A spraying drone's electronics bay has an opening in its floor, 80 mm across the craft and 92 mm along it, and we need the part that closes it, carries the power board and cools it. Measured from the opening's centre, x across and y along, four posts take 2.9 mm tapping screws from below at (±36, −52) and (±45, 52). A foam gasket lies in a rebate round the opening that reaches x = ±43.7 and y = ±49.7. The 76 × 88 mm board stands 5 mm above the part on M3 studs, 3 mm long, at (±27, ±39). Its two voltage converters deliver about 20 W and shed their losses through a soft pad 66 mm wide, from y = −33 to −11. The battery's top is 42 mm below the floor. Spray and wash water reach the underside; 1,000 are needed a year.

The part has to be a lid, a board mount and a heat sink at once, so I make it one finned aluminium plate. Every fin runs the same way, which suits an extrusion in 6063-T6 that is sawn to length, drilled and tapped.

The plate is 106 × 114 mm and covers the gasket's rebate with at least 7 mm to spare all round. Its base is 3 mm thick, which gives the studs six turns of M3 thread. The inside face is flat for the gasket and the thermal pad. The four stud holes go right through the base inside the gasket's ring, and along dry threads water could creep to the power board. I therefore have the holes degreased and the studs screwed in with anaerobic thread sealant over their full 3 mm. It fills the threads, and also keeps the studs from turning when the board's screws are undone.

Twelve fins, 3 mm high, stand at a pitch of 9 mm. They taper from 2.6 to 1.8 mm. All eight holes lie midway between fins, so the screw heads, 5.5 mm across, sit on the flat base in gaps 6.4 mm wide and no fin has to be cut away. In all it takes up 6 of the 42 mm above the battery.

The part in CadQuery (millimetres):

```python
"""Belly plate. The heat sink that closes the floor and carries the distribution board."""

import cadquery as cq

SINK_WIDE = 106
SINK_LONG = 114
SINK_BASE = 3
FIN_HIGH = 3
FIN_PITCH = 9
SINK_SCREWS = [(-36, -52), (36, -52), (-45, 52), (45, 52)]
BOARD_SCREWS = [(x, y) for x in (-27, 27) for y in (-39, 39)]


def mirrored(half):
    """A right half's points, and those of the left half in reverse."""
    return [*half, *[(-x, z) for x, z in half[::-1] if x]]


def belly_plate_section():
    fins = [(k + 0.5) * FIN_PITCH for k in range(6)]
    teeth = [p for x in fins for p in ((x - 1.3, -SINK_BASE), (x - 0.9, -SINK_BASE - FIN_HIGH), (x + 0.9, -SINK_BASE - FIN_HIGH), (x + 1.3, -SINK_BASE))]
    return mirrored([*teeth, (SINK_WIDE / 2, -SINK_BASE), (SINK_WIDE / 2, 0)])


part = (
    cq.Workplane("XZ")
    .polyline(belly_plate_section())
    .close()
    .extrude(SINK_LONG / 2, both=True)
    # fin tips and the plate's long sides
    .faces("<Z or <X or >X")
    .edges("|Y")
    .fillet(0.5)
)

result = (
    part.copyWorkplane(cq.Workplane("XY"))
    .pushPoints(SINK_SCREWS)
    .hole(3.2)
    .pushPoints(BOARD_SCREWS)  # tapped M3 right through; the studs are set in thread sealant
    .hole(3)
)
```
